A motor's angle sensor reads a small magnet on the end of the shaft. The part wanted here joins magnet to shaft and keeps the two concentric.

- Shaft end: a stub 2.96 mm across and 2.8 mm long, above a 4 mm shoulder.
- Magnet: 4 mm across, 2 mm thick, magnetised across its diameter. Its outer face must stand 5 mm above the shoulder.
- The part must not disturb the magnet's field.
- It turns at up to 10,500 rpm, in one place inside an 8 mm bore that does not turn with the shaft.
- Each gripper has two; 2,000 are needed a year.

Steel would draw the field away from the sensor, so the cup is brass C360, which also turns cleanly at this size. Both bores come from one holding, since any offset between them would show as an angle error once a turn.

A 3 mm bore takes the stub. Above it a 4.05 mm seat, 2 mm deep, holds the magnet flush with the rim. The step between them is about 0.5 mm wide and carries the magnet 0.2 mm clear of the stub, so the cup's own length of 5 mm sets the height from the shoulder. Glue holds both joints: the fits are free, and nothing has to be pressed against a brittle magnet.

The outside is 6 mm. That leaves almost 1 mm of wall round the magnet and 1 mm to the surrounding bore.

The model, in build123d:

```python
"""Magnet cup. Origin on the face that meets the shaft's shoulder."""

from build123d import *

LEAD_IN = 0.3
MAGNET_H = 2
MAGNET_SEAT = 4.05
MAGNET_CUP_D = 6
MAGNET_CUP_H = 5
STUB_D = 3
UP, DOWN = (Align.CENTER, Align.CENTER, Align.MIN), (Align.CENTER, Align.CENTER, Align.MAX)
CUT = Mode.SUBTRACT


def hole(d, depth, lead=0):
    Cylinder(d / 2, depth, align=DOWN, mode=CUT)
    if lead:
        Cone(d / 2, d / 2 + lead, lead, align=DOWN, mode=CUT)


with BuildPart() as part:
    Cylinder(MAGNET_CUP_D / 2, MAGNET_CUP_H, align=UP)
    with Locations((0, 0, MAGNET_CUP_H)):
        hole(MAGNET_SEAT, MAGNET_H, LEAD_IN)
        hole(STUB_D, MAGNET_CUP_H)

result = part.part
```
